We need the piece that joins the two side plates of a welding positioner's frame and keeps them parallel. Two go in each machine, 600 a year.

The plates' inner faces are 278 mm apart. Each plate is 4.76 mm thick, with a 9 mm hole on the piece's axis. Both places take the same piece.

At the front place it is also the end stop of the tilting head. The flat end of an 80 mm wide aluminium beam comes to rest against it at mid-span, 10 mm from its axis and 198 mm below the tilt axis. The head can press with 150 N m, so reckon with 760 N there, square to the piece. Expect welding spatter and dust.

The beam comes to rest 10 mm from the axis, so a round bar of 20 mm meets it whichever way it is turned at assembly. It remains to see whether 20 mm is enough.

With 760 N spread over the beam's 80 mm at mid-span, the moment is 760 × (278/4 − 80/8) = 45 N m. The bar's section modulus is 785 mm³, so it sees 57 MPa and gives about 0.2 mm. Both are small for a stop.

Bright free-cutting bar needs no turning on its outside: saw to 278 mm, then drill and tap each end. The sawn length sets the frame's width, so the ends must be square. Each end has an M8 thread 18 mm deep. An M8 × 20 screw through the plate reaches 15 mm into it.

The model, in OpenSCAD:

```openscad
// Cross tie.

$fn = 96;

UPRIGHT_X = 139;
TIE_D = 20;

TAP = 8;
TAP_PITCH = 1.25;
TAP_DRILL = 6.8;
TAP_DEPTH = 18;

eps = 0.01;

// A blind tapped hole, going up from the origin. It is drilled three pitches
// deeper than its thread, which lies at its major diameter.
module tapped(size, pitch, drill, length) {
    r = drill / 2;
    depth = length + 3 * pitch;
    rotate_extrude()
        polygon([
            [0, -eps],
            [size / 2, -eps],
            [size / 2, length],
            [r, length],
            [r, depth],
            [0, depth + 0.6 * r]
        ]);
}

module both_ends(length) {
    children();
    translate([0, 0, length])
        mirror([0, 0, 1])
            children();
}

module tie() {
    difference() {
        cylinder(d = TIE_D, h = 2 * UPRIGHT_X);
        both_ends(2 * UPRIGHT_X)
            tapped(TAP, TAP_PITCH, TAP_DRILL, TAP_DEPTH);
    }
}

tie();
```
